Datum: a robot wrist's bending axis at mid width, x forward, z up. This housing carries the wrist from both sides. The wrist is 94 mm wide over its hubs, widens to 100 mm at 82 mm ahead of the axis, and bends ±130°.

- **Each side:** a reducer seats 56 mm from the middle, pilot 59, eight M3 screws on a 66 mm circle, peak 51 N m.
- **Two motors, 40 mm square and 100 long, lie across:** axes at x = -325 and -272, z = 42; flanges 56 mm left and right. Each hangs on a plate, 86 × 44 mm, with four M4 screws. It slides 7.5 mm forward to fit its belt, which runs 74 mm from the middle, and 1.5 mm back to tighten it.
- **Covers** close both flanks, 70 mm out.
- **Rear face, x = -410:** M8 bolts at (±32, -8) and (±27, 37), 6 mm pins at (±48, 18).
- **Cables:** a 28 mm pipe runs on the axis to x = -230, with four leads beside it as far as x = -390; ahead of the pipe the torch cable must bow freely.
- **Plugs and hose:** the leads end at a plug holder, 40 × 36 mm, in the right flank at x = -344, z = 40, on two M3 screws. A hose clamp screws into the top at x = -236.5, M6.

300 a year.

Two motors, two belts and a cable share this housing, so most of it is hollow. I sand cast it in A356 with 7 mm walls and one core that forms the motor room and the slot for the wrist.

The slot is 100 mm wide, 3 mm clear of the wrist's hubs on each side. Where the wrist is as wide as the slot, it stays outside the prongs even at 130°; its flare then passes their upper edges with 2 mm to spare. The slot runs back to x = -230, so the torch cable has that whole length in which to bow.

Each prong is 20 mm thick. Its flank is milled 14 mm deep for belt, reducer and motor, which leaves a 6 mm floor. The M3 threads have two diameters there. Eight screws at about 2.2 kN hold 8 × 2.2 × 0.15 = 2.6 kN at 33 mm radius: 87 N m, against 51.

The motors lie above the pipe, their undersides 22 mm from its axis. Their pockets are longer than their plates, so that they can slide. At the rear, the M8 threads are 17 mm deep.

The part in build123d (millimetres):

```python
"""Forearm fork."""

import math
from bisect import bisect
from collections import namedtuple
from functools import cache
from itertools import accumulate
from build123d import *

DRAFT, STOCK = 2, 3  # on castings
PITCH = {3: 0.5, 4: 0.7, 5: 0.8, 6: 1, 8: 1.25, 10: 1.5, 12: 1.75, 16: 2}
TAP_DRILL = {3: 2.5, 4: 3.3, 5: 4.2, 6: 5, 8: 6.8, 10: 8.5, 12: 10.2, 16: 14}
DRILL_POINT = 140
LEAD_IN = 0.5
ZERO_KEY = 6  # a joint is at its zero when a gauge key of this width lies in the slots of both its links
Reducer = namedtuple("Reducer", "od pilot length flange circle bolts screw hub hub_circle hub_bolts hub_screw bore ratio")
J5_REDUCER = Reducer(72, 59, 26, (16, 24), 66, 8, 3, 45, 34, 5, 5, 14, 80)
FORK_BACK = -410
FORK = [(FORK_BACK - STOCK, -35, 77, -65, 65, 3.8), (-397, -34, 78, -79, 79, 4.4), (-372, -34, 80, -87, 87, 5), (-325, -34, 81, -90, 90, 5),
        (-220, -38, 72, -90, 90, 5), (-100, -45, 57, -89, 89, 5), (0, -49, 49, -88, 88, 5.4)]
FOREARM_WALL, FORK_TIP, SLOT_X, SLOT_HALF = 7, 54, -180, 50
COVER_Y = 70
BAY_Y = 56
BAY_R = 37.5
MOTOR_Z = 42
BELT_PITCH = 5
PULLEY_TEETH = 20
J5_BELT, J6_BELT, BELT_SLACK, BELT_TAKE_UP = 755, 650, 7.5, 1.5  # a motor slides forward to let its belt over the pulleys' flanges, and back to tighten it
J5_MOTOR, J6_MOTOR = [(-math.sqrt(((belt - BELT_PITCH * PULLEY_TEETH) / 2) ** 2 - MOTOR_Z ** 2), MOTOR_Z) for belt in (J5_BELT, J6_BELT)]
EDGE_SCREW = (-320, 69)  # over the motor's bay; its seat in the cover is open to the edge
COVER_SCREWS = [(-378, 48), (-378, 0), EDGE_SCREW, (-320, -18), (-200, -22), (-80, 44), (-80, -30), (43, 0)]
NECK_SCREWS, NECK_PINS = [(-32, -8), (32, -8), (27, 37), (-27, 37)], [(-48, 18), (48, 18)]
CABLE_WAY = 42


def point(axis, spot, level):
    u, v = spot[:2]
    return Vector({"X": (level, u, v), "Y": (u, level, v), "Z": (u, v, level)}[axis])


def way(axis, sign=1):
    return point(axis, (0, 0), math.copysign(1, sign))


def facing(axis, spot, level, sign=1, turn=0):
    """A place whose Z points along the axis."""
    return Plane(point(axis, spot, level), point(axis, (1, 0), 0), way(axis, sign)).location * Rot(0, 0, turn)


def polar(r, angle, about=(0, 0)):
    return about[0] + r * math.cos(math.radians(angle)), about[1] + r * math.sin(math.radians(angle))


def circle_of(d, count, about=(0, 0), first=None):
    """A bolt circle; it straddles the axes unless the first angle is given."""
    return [polar(d / 2, (180 / count if first is None else first) + k * 360 / count, about) for k in range(count)]


def grid(us, vs):
    return [(u, v) for u in us for v in vs]


def around(centre, spots):
    return [(centre[0] + u, centre[1] + v, *rest) for u, v, *rest in spots]


def oblong(u0, u1, v0, v1, r):
    """The corner circles of a rounded rectangle."""
    return [(u0 + r, v0 + r, r), (u1 - r, v0 + r, r), (u1 - r, v1 - r, r), (u0 + r, v1 - r, r)]


def tangents(circles):
    """For a band stretched counter-clockwise round circles (u, v, r): the angle at which it leaves each for the next."""
    return [math.degrees(math.atan2(b[1] - a[1], b[0] - a[0]) - math.acos((a[2] - b[2]) / math.dist(a[:2], b[:2]))) for a, b in zip(circles, circles[1:] + circles[:1])]


def outline(axis, circles, level):
    """The face inside that band."""
    if len(circles) == 1:
        return Face(Wire.make_circle(circles[0][2], Plane(facing(axis, circles[0], level))))
    leaves, edges = tangents(circles), []
    on = lambda circle, angle: point(axis, polar(circle[2], angle, circle), level)
    for k, circle in enumerate(circles):
        come, go = leaves[k - 1], leaves[k]
        edges.append(Edge.make_three_point_arc(on(circle, come), on(circle, come + (go - come) % 360 / 2), on(circle, go)))
        edges.append(Edge.make_line(on(circle, go), on(circles[(k + 1) % len(circles)], go)))
    return Face(Wire(edges))


def prism(axis, circles, start, end, draft=0):
    """A rounded prism that narrows by the draft from start to end."""
    face, run = outline(axis, circles, start), way(axis) * (end - start)
    if not draft:
        return Solid.extrude(face, run)
    less = abs(end - start) * math.tan(math.radians(draft))
    if len(circles) == 1:
        return Solid.make_cone(circles[0][2], circles[0][2] - less, abs(end - start), Plane(facing(axis, circles[0], start, end - start)))
    return Solid.make_loft([face.outer_wire(), outline(axis, [(u, v, r - less) for u, v, r in circles], end).outer_wire()], ruled=True)


def rod(axis, spot, d, start, end):
    return prism(axis, [(*spot, d / 2)], start, end)


def block(x0, x1, y0, y1, z0, z1):
    return Solid.make_box(x1 - x0, y1 - y0, z1 - z0, Plane((x0, y0, z0)))


def polygon(axis, corners, level):
    return Face(Wire.make_polygon([point(axis, corner, level) for corner in corners]))


def slab(axis, corners, start, end):
    return Solid.extrude(polygon(axis, corners, start), way(axis) * (end - start))


def turned(axis, profile, spot=(0, 0)):
    """A body of revolution from a closed profile of (radius, level)."""
    face = Face(Wire.make_polygon([point(axis, (spot[0], spot[1] + r), level) for r, level in profile]))
    return Solid.revolve(face, 360, Axis(point(axis, spot, 0), way(axis)))


def section(x, y0, y1, z0, z1, n):
    """The outline across X at x: y0 to y1 wide at the parting z = 0, z0 to z1 high. n: 2 is an ellipse, 6 nearly square. Both halves lean in by the draft."""
    y, half, edges = (y0 + y1) / 2, (y1 - y0) / 2, []
    for high in (z1, z0):
        lean = min(math.tan(math.radians(DRAFT)) * abs(high) * min(n - 2, 1), 0.6 * half)
        turns = [k * math.pi / 400 for k in range(401)]
        rise = [abs(math.sin(t)) ** (2 / n) if 0 < k < 400 else 0 for k, t in enumerate(turns)]
        fine = [Vector(x, y + (half - lean * r) * math.copysign(abs(math.cos(t)) ** (2 / n), math.cos(t)), high * r) for t, r in zip(turns, rise)]
        run = [0, *accumulate((b - a).length for a, b in zip(fine, fine[1:]))]
        spots = [(bisect(run, s := run[-1] * k / 16) - 1, s) for k in range(1, 16)]
        points = [fine[0], *(fine[i] + (fine[i + 1] - fine[i]) * ((s - run[i]) / (run[i + 1] - run[i])) for i, s in spots), fine[-1]]
        ways = [Vector(0, -lean, sign * high).normalized() * (run[-1] / 16) for sign in (1, -1)]
        edges.append(Edge.make_spline(points, ways, parameters=list(range(17)), scale=False))
    return Wire(edges)


def hub_end(row, reach, axis):
    """Rows that close a link as a disc with a rounded rim, from its tip to the row on the joint's axis."""
    x, y0, y1, z0, z1, n = row
    y, half, rows = (y0 + y1) / 2, (y1 - y0) / 2, []
    for chord in (0.14, 0.25, 0.4, 0.55, 0.7, 0.82, 0.92, 0.98):
        out = math.sqrt(1 - chord ** 2)
        thick = (1 - out ** (2 * n)) ** (1 / n)
        wide, high = (thick, chord) if axis == "Y" else (chord, thick)
        rows.append((x + reach * out, y - half * wide, y + half * wide, z0 * high, z1 * high, 2.4 + (n - 2.4) * chord))
    return rows


def even(rows, count):
    """Rows at even steps, on curves that pass through the given ones and never overshoot them."""
    steps = [math.hypot(b[0] - a[0], max(abs(v - u) for u, v in zip(a[1:5], b[1:5]))) for a, b in zip(rows, rows[1:])]
    rates = [[(v - u) / h for u, v in zip(a, b)] for a, b, h in zip(rows, rows[1:], steps)]
    slopes = [rates[0], *([2 * p * q / (p + q) if p * q > 0 else 0 for p, q in zip(a, b)] for a, b in zip(rates, rates[1:])), rates[-1]]
    out = []
    for i in range(count):
        s, k = i * sum(steps) / (count - 1), 0
        while k < len(steps) - 1 and s > steps[k]:
            s, k = s - steps[k], k + 1
        t, h = s / steps[k], steps[k]
        out.append([(1 + 2 * t) * (1 - t) ** 2 * a + t * (1 - t) ** 2 * h * p + t * t * (3 - 2 * t) * b + t * t * (t - 1) * h * q
                    for a, b, p, q in zip(rows[k], rows[k + 1], slopes[k], slopes[k + 1])])
    return out


def inside(rows, wall, start, end, count=9):
    """Rows of the room within a wall, between two stations."""
    fine = even(rows, 200)
    picked = [min(range(1, 199), key=lambda k: abs(fine[k][0] - start - (end - start) * i / (count - 1))) for i in range(count)]
    slope = lambda k, i: (fine[k + 1][i] - fine[k - 1][i]) / (fine[k + 1][0] - fine[k - 1][0])
    return [(fine[k][0], *(fine[k][i] + wall * math.hypot(1, slope(k, i)) * (1 if i % 2 else -1) for i in range(1, 5)), fine[k][5]) for k in picked]


def skin(rows, at=Plane.XY, count=14):
    """A smooth, drafted solid along X through the rows."""
    return Solid.make_loft([at * section(*row) for row in even(rows, count)])


SIDEWAYS = Plane((0, 0, 0), (1, 0, 0), (0, -1, 0))  # rows run along X and part on y = 0


class Cut(namedtuple("Cut", "name kind axis spots size top bottom")):
    """A machined feature, cut along an axis from top to bottom. Kinds: face (two corners), pocket (corner circles), bore, seat (a bore
    that fits), sink (flat-bottomed), drill, ream, tap (blind), thread (tapped through)."""

    @property
    def out(self):
        return math.copysign(1, self.top - self.bottom)

    @property
    def drilled_to(self):
        return self.bottom - self.out * {"tap": 3 * PITCH.get(self.size, 0), "ream": 2}.get(self.kind, 0)

    def places(self, lift=0):
        """Where the screws sit, lift above the top."""
        return [facing(self.axis, spot, self.top + self.out * lift, self.out) for spot in self.spots]

    def solids(self):
        if self.kind == "face":
            (u0, v0), (u1, v1) = self.spots
            return [slab(self.axis, [(u0, v0), (u1, v0), (u1, v1), (u0, v1)], self.top, self.bottom)]
        if self.kind == "pocket":
            return [prism(self.axis, self.spots, self.top, self.bottom)]
        r = self.size / 2
        profile = [(0, self.top), (r, self.top), (r, self.bottom), (0, self.bottom)]
        if self.kind in ("tap", "ream", "drill"):
            core = {"tap": TAP_DRILL.get(self.size), "ream": self.size - 0.3}.get(self.kind, self.size) / 2
            tip = (0, self.drilled_to - self.out * core / math.tan(math.radians(DRILL_POINT / 2)))
            profile[3:] = [tip] if self.kind == "drill" else [(core, self.bottom), (core, self.drilled_to), tip]
        if self.kind == "seat":
            profile[1:2] = [(r + LEAD_IN, self.top), (r, self.top - self.out * LEAD_IN)]
        return [turned(self.axis, profile, spot) for spot in self.spots]


def machine(cuts):
    """Takes the cuts out of the part that is being built."""
    for cut in cuts:
        add(cut.solids(), mode=Mode.SUBTRACT, clean=False)


def zero_slot(joint, axis, about, angle, radii, top, bottom):
    return Cut(f"{joint} zero slot", "pocket", axis, [(*polar(r, angle, about), ZERO_KEY / 2) for r in radii], 0, top, bottom)


def case_holes(reducer, about=(0, 0)):
    return circle_of(reducer.circle, reducer.bolts, about)


ORIGIN = [(0, 0)]
PLATE_SLOTS = grid((-33, 33), (-10, 10))
PLATE_SCREWS = around(((BELT_SLACK - BELT_TAKE_UP) / 2, 0), PLATE_SLOTS)
MOTOR_PLATE = [(-38, -11, 5), (-20, -17, 5), (20, -17, 5), (38, -11, 5), (38, 11, 5), (20, 17, 5), (-20, 17, 5), (-38, 11, 5)]
MOTOR_BAY = [(x + (BELT_SLACK if x > 0 else -BELT_TAKE_UP), z, r + 1.5) for x, z, r in MOTOR_PLATE]
PLUG_BANK, BANK_SCREWS = (-344, 40), grid((-15, 15), (14,))  # the wrist motors' leads are plugged in under the right cover
HOSE_CLIP = (-236.5, 72)  # x, and z of the spot face


def fork_side_cuts(side, motor):  # the belt bay of one prong, side 1 being the left
    return [
        Cut("cover face", "face", "Y", [(-430, -70), (70, 100)], 0, side * 95, side * COVER_Y),
        Cut("belt bay", "pocket", "Y", [(*motor, 22), (0, 0, 22)], 0, side * COVER_Y, side * BAY_Y),
        Cut("motor bay", "pocket", "Y", around(motor, MOTOR_BAY), 0, side * COVER_Y, side * BAY_Y),
        Cut("wrist bay", "bore", "Y", ORIGIN, 2 * BAY_R, side * COVER_Y, side * BAY_Y),
        Cut("motor window", "pocket", "Y", around(motor, oblong(-23, 29.5, -22, 22, 5)), 0, side * BAY_Y, side * 40),
        Cut("notch for the motor's leads", "pocket", "Y", around(motor, oblong(-10, 16, -34, -10, 5)), 0, side * COVER_Y, side * 40),
        Cut("wrist seat", "seat", "Y", ORIGIN, J5_REDUCER.pilot, side * BAY_Y, side * 46),
        Cut("wrist screws", "thread", "Y", case_holes(J5_REDUCER), 3, side * BAY_Y, side * 46),
        Cut("plate screws", "tap", "Y", around(motor, PLATE_SCREWS), 4, side * BAY_Y, side * 45),
        Cut("cover screws", "tap", "Y", COVER_SCREWS, 4, side * COVER_Y, side * (COVER_Y - 10)),
    ]


FORK_LEFT, FORK_RIGHT = fork_side_cuts(1, J5_MOTOR), fork_side_cuts(-1, J6_MOTOR)
FORK_CUTS = FORK_LEFT + FORK_RIGHT + [
    zero_slot("J5", "Y", (0, 0), 0, (FORK_TIP - 3, FORK_TIP + 6), COVER_Y, SLOT_HALF - 1),
    Cut("plug bay", "pocket", "Y", around(PLUG_BANK, oblong(-22, 22, -50, 20, 6)), 0, -COVER_Y, -BAY_Y),
    Cut("hatch", "pocket", "Y", around(PLUG_BANK, oblong(-20, 20, -48, -20, 6)), 0, -BAY_Y, -40),
    Cut("plug bank screws", "thread", "Y", around(PLUG_BANK, BANK_SCREWS), 3, -BAY_Y, -46),
    Cut("rear face", "face", "X", [(-90, -60), (90, 90)], 0, FORK_BACK - 10, FORK_BACK),
    Cut("neck bolts", "tap", "X", NECK_SCREWS, 8, FORK_BACK, FORK_BACK + 17),
    Cut("neck pins", "ream", "X", NECK_PINS, 6, FORK_BACK, FORK_BACK + 10),
    Cut("clip pad", "sink", "Z", [(HOSE_CLIP[0], 0)], 16, HOSE_CLIP[1] + 8, HOSE_CLIP[1]),
    Cut("clip", "tap", "Z", [(HOSE_CLIP[0], 0)], 6, HOSE_CLIP[1], HOSE_CLIP[1] - 13),
]


@cache
def fork_skin():
    """Fork and covers in one."""
    return skin(FORK + hub_end(FORK[-1], FORK_TIP, "Z")[::-1], SIDEWAYS, 36)


@cache
def fork_outside():
    return fork_skin() & block(-450, 80, -COVER_Y - STOCK, COVER_Y + STOCK, -80, 110)


@cache
def fork_room():  # for the two wrist motors
    with BuildPart() as room:
        add(skin(inside(FORK, FOREARM_WALL, FORK_BACK + 26, -242.5), SIDEWAYS, 8) & block(-450, 0, -47, 47, -80, 110))
        add(rod("X", (0, 0), CABLE_WAY, FORK_BACK - 35, SLOT_X))
        add(prism("Z", [(SLOT_X, 0, SLOT_HALF), (FORK_TIP, 0, SLOT_HALF)], -70, 90))
    return room.part


with BuildPart() as fork:
    add(fork_outside())
    add(fork_room(), mode=Mode.SUBTRACT)
    machine(FORK_CUTS)

result = fork.part
```
